We need the loose lower half of a clamp that holds a drone's motor unit on its arm.

- **Datum:** this half's split face is z = 0, with +z away from the motor unit; y runs along the arm from the rotor axis.
- **Tube:** carbon, 30 mm outside, gripped from y = 46.7 to 82.
- **Lead grommet:** its silicone disc, 30.3 mm across, shuts the tube's front end from y = 42.7 to 46.7; the two halves close round it and squeeze it by 0.15 mm a side.
- **Fixed half:** part of the motor's housing, whose rear wall stands at y = 42.5. It has four M4 threads at x = ±21, y = 51 and 74. When tight, the split faces stand 0.5 mm apart with the tube's axis midway.
- **Room:** nothing more than 19.5 mm below the tube's axis.
- **Loads:** each screw pulls 750 N. Thrust of 110 N at y = 0 pulls this half's front edge on to the tube with about 350 N, shared by the front two screws.
- **Surroundings:** farm chemicals and washing.
- **Quantity:** 5,000 a year.

The tube has to be gripped evenly and the screws must not bend the ears. A half shell of 18.5 mm outside radius leaves a 3.5 mm wall round the 30 mm bore. The bore is centred 0.25 mm outside the split face, so the shell meets the tube before the halves touch, and the screws' force goes into the grip.

A front ear carries 750 + 175 = 925 N about 4.3 mm from the middle of the shell's wall. With the ear 9 mm wide and 7 mm high, that is 925 × 4.3/73.5 = 54 MPa, about a third of A380's yield. A 2.5 mm flange joins the ears along each side.

At this volume die casting gives the shell, flanges and ears in one shot, parted at the split face; only the four 4.5 mm holes are drilled. Paint protects it. The bore's rear mouth has a 0.7 mm lead-in, so that its edge doesn't cut into the carbon.

CAD program (build123d, mm):

```python
"""Clamp half."""

from math import radians, tan
from build123d import *

CLEARANCE = {2: 2.4, 2.5: 2.7, 3: 3.4, 4: 4.5}
DRAFT = 1  # outer walls lean by this much
CORE_DRAFT, CAST_FILLET = 2, 0.8
REAR_Y = 42.5
TUBE_D = 30
SADDLE_R = 18.5
TAIL_Y = 82
PINCH = 0.5
CLAMP_X = 21
CLAMP_YS = (51, 74)
EAR_D = 9
CLAMP_EAR_H = 7
FLANGE_T = 2.5
CLAMP_SCREWS = [(side * CLAMP_X, y) for y in CLAMP_YS for side in (-1, 1)]


def lean(height, angle):
    return height * tan(radians(angle))


def profile(points, plane=Plane.XZ):
    """A closed outline; a point with a third number is a corner of that radius."""
    with BuildSketch(plane) as outline:
        with BuildLine():
            Polyline([p[:2] for p in points], close=True)
        make_face()
        for x, y, radius in (p for p in points if len(p) == 3):
            fillet(outline.vertices().sort_by_distance((x, y, 0))[0], radius)
    return outline.sketch


def discs(places, d, z):
    with BuildSketch(Plane.XY.offset(z)) as sketch:
        with Locations(*places):
            Circle(d / 2)
    return sketch.sketch


def rounded_rectangle(x0, x1, y0, y1, corner, plane):
    return profile([(x0, y0, corner), (x1, y0, corner), (x1, y1, corner), (x0, y1, corner)], plane)


def saddle(start, ear_h):
    """Outside of a clamp half, above its split face at z = 0: shell, flanges and four ears."""
    with BuildPart() as half:
        with BuildSketch(Plane.XZ.offset(-start)):
            with Locations((0, -PINCH / 2)):
                Circle(SADDLE_R)
        extrude(amount=start - TAIL_Y)
        ends = [(start, -1), (TAIL_Y, -1), (TAIL_Y - lean(SADDLE_R + 1, DRAFT), SADDLE_R), (start + lean(SADDLE_R + 1, 8 if start < REAR_Y else DRAFT), SADDLE_R)]
        extrude(profile(ends, Plane.YZ), 30, both=True, mode=Mode.INTERSECT)
        split(bisect_by=Plane.XY)
        extrude(rounded_rectangle(-CLAMP_X, CLAMP_X, max(start + 0.1, REAR_Y - 1.5), TAIL_Y - 0.1, 1, Plane.XY), FLANGE_T, taper=DRAFT)
        fillet([e for e in half.edges().filter_by(Axis.Y) if abs(e.center().Z - FLANGE_T) < 0.01 and abs(e.center().X) < SADDLE_R], CAST_FILLET)
        for y in CLAMP_YS:
            with BuildSketch():
                with Locations((0, y)):
                    SlotCenterToCenter(2 * CLAMP_X, EAR_D)
            extrude(amount=ear_h, taper=CORE_DRAFT)
    return half.part


def tube_room(start):
    """The arm tube, seen from a clamp half's split face; its mouth has a lead-in."""
    r = TUBE_D / 2
    with BuildPart() as room:
        section = [(0, start), (r, start), (r, TAIL_Y - 1), (r + 0.7, TAIL_Y), (r + 0.7, TAIL_Y + 2), (0, TAIL_Y + 2)]
        revolve(profile(section, Plane.XY.offset(-PINCH / 2)), Axis((0, 0, -PINCH / 2), (0, 1, 0)))
        extrude(profile([(start, 0), (TAIL_Y + 2, 0), (TAIL_Y + 2, 20), (start + lean(20, CORE_DRAFT), 20)], Plane.YZ), 20, both=True, mode=Mode.INTERSECT)
    return room.part


def clamp_casting():
    with BuildPart() as clamp:
        add(saddle(REAR_Y + 0.5, CLAMP_EAR_H))
        add(tube_room(REAR_Y - 2), mode=Mode.SUBTRACT)
    return clamp.part


with BuildPart() as clamp:
    add(clamp_casting())
    extrude(discs(CLAMP_SCREWS, CLEARANCE[4], 0), CLAMP_EAR_H, mode=Mode.SUBTRACT)

result = clamp.part
```
